Six pivots of a sewer crawler's lift need the same pin: 1,200 a year. Each stands on a flat face with an M5 thread about 5 mm deep, and an M5 × 12 screw holds it there.

What turns on it is either a 5 mm arm with a plain polymer bush, 8.02 mm bore, whose flange adds 0.9 mm, or a bronze roller, 8 mm bore and 5.8 mm long. Neither may slide off, and tightening the screw must not clamp them. The bush's flange and the roller's are 15 and 16 mm across.

The hardest-worked pair joins the lift's links to the ram. At stall each takes 850 N across the pin, about 3 mm from the mounting face.

The sleeve is a hollow journal with its own end flange, so the screw clamps metal to metal and the arm stays free. Turned from 303 bar, it comes off the lathe finished apart from passivation.

The journal is 7.96 mm across, 0.06 mm under the bush. It is 6.2 mm long against 5.9 mm of arm and flange or 5.8 mm of roller, which leaves 0.3 to 0.4 mm of play. A 15 mm flange, 0.8 mm thick, keeps them on. The total length of 7 mm leaves 5 mm of an M5 × 12 in the thread.

The bore is 5.1 mm, close on the screw, to keep the wall thick and the pin well placed. At 850 N the bending stress is 850 × 3 / 41 = 62 MPa. The joint stays shut if the screw clamps with about 62 × 29 = 1.8 kN, which an M5 in A2-70 gives comfortably. To hold 850 N sideways by friction alone, at a coefficient of 0.15, would take 850 / 0.15 = 5.7 kN, and that is more than the screw surely gives. At stall the sleeve may therefore slip by about 0.1 mm, until its bore rests on the screw. The screw then carries 850 / 14.2 = 60 MPa in shear, which it bears easily, and medium thread locker keeps it from working loose.

CAD program (OpenSCAD, mm):

```openscad
// Pivot sleeve.

$fn = 96;

PIN_D = 8;  // idler pins and lift pivots
JOURNAL = PIN_D - 0.04;
SLEEVE_L = 7;
BORE = 5.1;
FLANGE_D = 15;
FLANGE_Z = 6.2;
CHAMFER = 0.2;
BORE_CHAMFER = 0.3;

rotate_extrude()
    polygon([
        [BORE / 2, 0],
        [JOURNAL / 2 - CHAMFER, 0],
        [JOURNAL / 2, CHAMFER],
        [JOURNAL / 2, FLANGE_Z],
        [FLANGE_D / 2, FLANGE_Z],
        [FLANGE_D / 2, SLEEVE_L - CHAMFER],
        [FLANGE_D / 2 - CHAMFER, SLEEVE_L],
        [BORE / 2 + BORE_CHAMFER, SLEEVE_L],
        [BORE / 2, SLEEVE_L - BORE_CHAMFER]
    ]);
```
